- Job: fill the space on a motor's shaft between the front thrust washers and the rotor core, and hold the rotor's place endwise.
- Datum: the motor's mounting face, rearward plus. The washers (8.5 mm across) end at 2.3. The core starts at 11, but its front face can lie 0.25 either way.
- Shaft: ground to 5.005 mm up to 5.7, then a hard knurl with crests at 5.10 from 6 on. The piece comes on from the front and must stay where the press leaves it.
- The coil ends leave an opening 7.6 mm across round it, and it needs a 0.25 mm insulating coat there.
- It must not touch the core, whatever the core's length. Epoxy fills what is left.
- It turns at up to 9,200 rpm; its front face must run true.
- 500,000 a year.

This is a short tube that needs a true face and a close bore, so I turn it from brass C360 bar. It cuts fast, and the bore is reamed in the same chucking as the face. Brass is also soft enough for the hard knurl to bite, and carries no flux from the core towards the bearing.

The bore is 5.02. It slides over the 5.005 ground part and grips the 5.10 crests. A 0.3 chamfer at the rear of the bore leads it onto the knurl.

The outside is 7.0. With 0.25 of coat all round it comes to 7.5, inside the 7.6 opening, and the wall is still 1 mm.

It is 8.2 long, from 2.3 to 10.5. The longest core starts at 10.75, so about 0.25 stays open and the core can never push the spacer off its place.

CAD program (build123d, mm):

```python
"""Spacer. z = 0 is its front face, 2.3 behind the motor's mounting face; z points rearward."""

from build123d import *

LEAD_IN = 0.3
BOSS_H = 4.5
BEARING_W = 5
LIP_T = 0.8
BEARING_Z = LIP_T - BOSS_H
BEARING_END = BEARING_Z + BEARING_W
CORE_Z = 11
ROTOR_BORE = 5.02  # passes the ground ends and bites on the knurl
WASHER_T = 0.5
SPACER_D, SPACER_GAP = 7, 0.5  # the gap takes the stack's tolerance, and fills with epoxy
SPACER_Z = BEARING_END + 2 * WASHER_T
SPACER_L = CORE_Z - SPACER_GAP - SPACER_Z
ON_FLOOR = (Align.CENTER, Align.CENTER, Align.MIN)

with BuildPart() as spacer:
    Cylinder(SPACER_D / 2, SPACER_L, align=ON_FLOOR)
    Hole(ROTOR_BORE / 2)
    chamfer(spacer.edges().filter_by(GeomType.CIRCLE).group_by(SortBy.RADIUS)[0].sort_by(Axis.Z)[-1], LEAD_IN)

result = spacer.part
```
